- Two of these carry the splash cover of a laboratory washer. The pivot is behind the housing's front wall, the cover in front of it. 3,000 a year.
- All positions are from the pivot axis, cover closed.
- Pivot: fixed journal, 4.9 mm. Steel washers, 10 mm outside and 16 mm apart, press on the arm's two sides with 110 N. Each arm must drag with about 200 N mm, so that the cover stays where it is left.
- Cover: two bosses face down, 3 mm below the axis, 41.5 and 53.5 mm in front, 1.5 mm to the right of the arm's middle. Their bores are 2.5 mm.
- Wall: 23 to 27 mm in front. Its slot is 18 mm wide, from 24 mm below the axis to 4.7 mm above.
- The cover opens 120° upward, and the arm then stops on the slot's top edge. The roof's front edge lies up to 27.5 mm from the axis.
- Load: 30 N on the open cover's lip, 235 mm from the axis, shared by both arms.

An arm that swings 120° through a small slot should keep to one path. Its neck is therefore an arc about the pivot, 33 mm in outer radius and 4.5 mm thick. It slides through the slot as the cover rises, and when open it curls round the roof's edge with nearly 1 mm to spare.

A straight spoke joins arc and hub. At 120° it lies flat under the slot's top edge and is the stop. There, 30 N at the lip gives 30 x 235 / 2 = 3,500 N mm on 16 x 4.5² / 6 = 54 mm³, or 65 MPa. Hence glass-filled PA6, injection moulded on its side so that the tool forms the whole curve.

The foot under the cover is 3 mm thick. Alone it would see about 129 MPa at its root, so a 3 mm web along one side ties it to the neck.

The hub is 9 mm across, with a bore drilled to 5.1 mm. Its faces give 2 x 110 x 3.6 x 0.25 = 198 N mm of drag, if friction is 0.25; that is to be tested.

CAD program (CadQuery, mm):

```python
"""Hinge arm. A goose neck about its pivot, drawn in y and z; the spoke meets the top of its slot when the cover is open."""

import math
import cadquery as cq

WALL = 3
PIVOT_Y = 201.5
PIVOT_Z = 144
PIVOT_D = 5
OPEN = 120
ARM_W = 16
ARM_R = 33
ARM_T = 4.5
HUB_R = 4.5
ARM_DRAFT = 0.75
ARM_SEAT, ARM_TIP, ARM_SCREWS = 141, 141, (148, 160)


def tan(degrees):
    return math.tan(math.radians(degrees))


def arm_holes():
    return [(1.5, y - PIVOT_Y) for y in ARM_SCREWS]


def spoke(x, y):
    """A point given along and across the spoke as it lies when open, turned back to the closed position, in which the arm is drawn."""
    c, s = math.cos(math.radians(OPEN)), math.sin(math.radians(OPEN))
    return (x * c - y * s, x * s + y * c)


seat, tip, half = ARM_SEAT - PIVOT_Z - ARM_W / 2 * tan(ARM_DRAFT), ARM_TIP - PIVOT_Y, ARM_W / 2


def neck(plane, grow):
    """The outline of the neck, grown on all sides by the draft."""
    outer, inner, hub = ARM_R + grow, ARM_R - ARM_T - grow, HUB_R + grow
    top, bottom = seat + grow, seat - WALL - grow
    # the elbow: both of its fillets share one centre
    reach, rise = ARM_R - ARM_T - 1, HUB_R + 1
    elbow = -math.sqrt(reach**2 - rise**2)
    diagonal = -math.sqrt(0.5)
    return (
        plane.moveTo(tip - grow, top)
        .lineTo(-math.sqrt(inner**2 - top**2), top)
        .threePointArc(
            (inner * diagonal, inner * diagonal),
            spoke(elbow * inner / reach, rise * inner / reach),
        )
        .tangentArcPoint(spoke(elbow, hub), relative=False)
        .lineTo(*spoke(0, hub))
        .threePointArc(spoke(hub, 0), spoke(-math.sqrt(hub**2 - grow**2), -grow))
        .lineTo(*spoke(elbow, -grow))
        .tangentArcPoint(spoke(elbow * outer / reach, rise * outer / reach), relative=False)
        .threePointArc(
            (outer * diagonal, outer * diagonal),
            (-math.sqrt(outer**2 - bottom**2), bottom),
        )
        .lineTo(tip - grow, bottom)
        .close()
    )


arm = neck(cq.Workplane("YZ", origin=(half, 0, 0)), 0)
arm = neck(arm.workplane(offset=-ARM_W), ARM_W * tan(ARM_DRAFT)).loft(ruled=True)

web = (
    cq.Workplane("YZ", origin=(-half, 0, 0))
    .polyline([(tip + 1, seat - 1), (tip + 1, seat - WALL), (-24, -21.5), (-31, seat - 1)])
    .close()
    .extrude(WALL)
)
pivot = cq.Workplane("YZ", origin=(-half, 0, 0)).circle((PIVOT_D + 0.1) / 2).extrude(ARM_W)
screws = (
    cq.Workplane("XY", origin=(0, 0, ARM_SEAT - PIVOT_Z))
    .pushPoints(arm_holes())
    .circle(3.2 / 2)
    .extrude(-(WALL + 1))
)

result = arm.union(web).cut(pivot).cut(screws)
```
